The fine focus of a stereo microscope is turned and read at one knob. It sits in a shallow recess in the end of a larger coarse knob. Distances are outward from that recess's floor.
- Recess: 46.8 mm across, 2 mm deep, with an index mark on its rim; the two knobs turn separately and must not rub
- One turn moves the head 0.498 mm; the user wants to read 5 µm
- Held on a brass insert, 10 mm in diameter, from 1 to 13 mm, pressed into the knob
- The insert's M3 set screw lies at 9 mm and is tightened with a key from outside, after assembly
- The shaft inside ends at 13.5 mm
- Finger torque: up to 0.03 N m
- Wiped with 70% ethanol

Reading 5 µm from 0.498 mm a turn means 100 divisions. On a dial 46 mm across the lines stand about 1.4 mm apart at their outer ends, which the eye can separate. Every tenth line is 4 mm long, the others 2 mm.

The dial is a 2 mm flange that starts 0.5 mm off the recess's floor and has about 0.4 mm of air round its edge. From it rises a fluted grip about 30 mm across, small enough to spin with two fingers.

It is moulded in acetal (POM). The model is drawn at the finished size, so the mould is cut larger for acetal's shrinkage of about 2%. The grip is cored to a wall of about 2 mm, with a central boss for the insert. Flutes, flange and core all taper along the axis, and the lines are sunk 0.2 mm into the front face, so the mould opens straight.

After moulding, the boss is bored to 9.9 mm to grip the insert, and a 3.2 mm hole is drilled from the side for the set screw's key.

That grip is why the knob is acetal and not ABS. The 0.1 mm of interference keeps the boss stretched by 1%. In ABS that is about 20 MPa at the bore, and alcohol that seeps in through the key's hole or under the dial can crack it. Ethanol does not crack acetal. The boss presses on the insert with about 7 MPa at first, and a quarter of that, at a friction of 0.15, still holds 0.5 N m, against the fingers' 0.03 N m.

The part in CadQuery (millimetres):

```python
"""Dial knob. z points outward along the shaft, and the recess's floor is at z = 72.5 (knob_face_y)."""

from math import acos, cos, pi, radians, sin, tan
import cadquery as cq

draft, core_draft = 1, 2
knob_y = 41
knob_l = 33.5
knob_wall = 2
knob_face_y = knob_y + knob_l - 2
dial_y, dial_d, dial_t, dial_ticks, fine_knob_l, fine_knob_d = knob_face_y + 0.5, 46, 2, 100, 21, 30
washer_t, insert_d, insert_l, insert_screw, set_screw_hole = 0.5, 10, 12, 8, 3.2
insert_y, insert_seat = knob_face_y + 2 * washer_t, insert_d - 0.1


def drafted(d, z0, z1, angle=core_draft):
    """A boss or cored hole that is d across at z0 and widens toward z1."""
    height = abs(z1 - z0)
    wide = d / 2 + height * tan(radians(angle))
    cone = cq.Solid.makeCone(d / 2, wide, height, cq.Vector(0, 0, z0), cq.Vector(0, 0, z1 - z0))
    return cq.Workplane(obj=cone)


def fluted(z, d, count, flute_d, depth):
    r, flute_r = d / 2, flute_d / 2
    centre = r + flute_r - depth
    half = acos((r**2 + centre**2 - flute_r**2) / (2 * r * centre))  # half the angle a flute spans
    step = 2 * pi / count

    def polar(radius, angle):
        return radius * cos(angle), radius * sin(angle)

    outline = cq.Workplane("XY", origin=(0, 0, z)).moveTo(*polar(r, half - step / 2))
    for i in range(count):
        land, flute = i * step, (i + 0.5) * step
        outline = (
            outline.threePointArc(polar(r, land), polar(r, flute - half))
            .threePointArc(polar(r - depth, flute), polar(r, flute + half))
        )
    return outline.close().val()


def fine_knob_room():
    floor = dial_y + fine_knob_l - knob_wall
    return (
        drafted(fine_knob_d - 2 * knob_wall, floor, dial_y, core_draft)
        .cut(drafted(insert_d + 3.4, insert_y, floor, 0.5))
        .union(drafted(insert_d - 1.5, floor, dial_y, draft))
    )


def fine_knob_blank(ticks):
    top = dial_y + fine_knob_l
    grip = cq.Solid.makeLoft([
        fluted(dial_y + dial_t, fine_knob_d + 1.5, 30, 1.6, 0.35),
        fluted(top - 1, fine_knob_d + 0.3, 30, 1.6, 0.35),
    ])
    blank = (
        drafted(dial_d - 0.2, dial_y + dial_t, dial_y)
        .union(cq.Workplane(obj=grip))
        .union(drafted(fine_knob_d - 2.5, top, top - 1, 45))
        .cut(fine_knob_room())
    )
    for count, length in ((ticks, 2), (ticks // 10, 4)):
        marks = (
            cq.Workplane("XY", origin=(0, 0, dial_y + dial_t))
            .polarArray(dial_d / 2 - 0.5 - length / 2, 0, 360, count)
            .rect(length, 0.4)
            .extrude(-0.2)
        )
        blank = blank.cut(marks)
    return blank


# a press fit for acetal (POM): ABS stretched this far can crack under ethanol
seat = (
    cq.Workplane("XY", origin=(0, 0, dial_y))
    .circle(insert_seat / 2)
    .extrude(insert_y + insert_l - dial_y)
)
# for the set screw's key
key_hole = (
    cq.Workplane("YZ", origin=(0, 0, insert_y + insert_screw))
    .circle(set_screw_hole / 2)
    .extrude(dial_d)
)

result = fine_knob_blank(dial_ticks).cut(seat).cut(key_hole)
```
